Design the saddle that seats a drone's landing leg under its hub. The leg is an 18 mm tube with a 1.5 mm wall, lying level, with its axis 18.5 mm below the hub's lower plate. Take that axis as the datum. The plate, 2.5 mm thick, has 4.5 mm holes 13 mm to either side of it. A separate cap closes round the tube from below and has holes at the same ±13 mm. The plate must stay in place with the saddle on it while the cap is off. The tube has a 4.1 mm hole in its top, to stop it from sliding or turning. A hard landing pushes up with about 210 N; in flight the cap pulls down with about 110 N. Mud and crop chemicals reach it. 400 a year, four to a drone.

Plate and cap have to come off separately, yet both use the same two hole positions. So I tap each hole M4 right through: the plate's screws enter from above and the cap's from below. The body is 18.1 mm high, room for both to engage without meeting.

It is milled from 6061 flat bar, 36 mm wide and 11 mm along the tube. At the parting face 2 mm of metal stand between tube and thread, and 3 mm outside the thread. Above the tube there are 9.5 mm, which hold a pressed 4 mm dowel whose end stands in the tube's hole. The face stops 0.4 mm short of the axis, so that the cap can pull the tube tight. Landing loads go straight up into the plate, and the screws don't carry them.

The model, in CadQuery:

```python
"""Leg clamp. Saddle under the lower plate, tapped right through: the plate's screws come from above, the cap's from below.

Drawn upside down: the tube's axis is the x axis, and the back, which meets the plate, looks toward -z.
"""

import cadquery as cq

LEAD = 0.5  # lead-in chamfer of bores and spigots
PLATE = 2.5
SPLIT = 0.8  # closing gap between two clamp halves
DOWEL_D = 4
ARM_Z = 680
HUB_GAP = 40
FLOOR_Z = ARM_Z - HUB_GAP / 2
UNDER_Z = FLOOR_Z - PLATE
LEG_CLAMP_W = 36
LEG_CLAMP_T = 11
LEG_CLAMP_BOLTS = 26
LEG_D = 18
HOOP_Z = 639
SIDES = (1, -1)

LEG_CLAMP_H = UNDER_Z - HOOP_Z


def bore(d, depth, lead=LEAD):
    """The room of a hole along the x axis, centred on the origin, with a lead-in at both mouths."""
    r = d / 2
    end = depth / 2
    return (
        cq.Workplane("XY")
        .polyline(
            [
                (-end, 0),
                (-end, r + lead),
                (-end + lead, r),
                (end - lead, r),
                (end, r + lead),
                (end, 0),
            ]
        )
        .close()
        .revolve(360, (0, 0), (1, 0))
    )


d = LEG_D
thick = LEG_CLAMP_T
holes = [(0, DOWEL_D), *[(s * LEG_CLAMP_BOLTS / 2, 4) for s in SIDES]]

half = (
    cq.Workplane("YZ")
    .center(0, -(LEG_CLAMP_H + SPLIT / 2) / 2)
    .rect(LEG_CLAMP_W, LEG_CLAMP_H - SPLIT / 2)
    .extrude(thick / 2, both=True)
    .edges("|X")
    .fillet(1)
    .cut(bore(d, thick))
)
for y, hole in holes:
    half = half.copyWorkplane(cq.Workplane("XY")).pushPoints([(0, y)]).hole(hole)

result = half
```
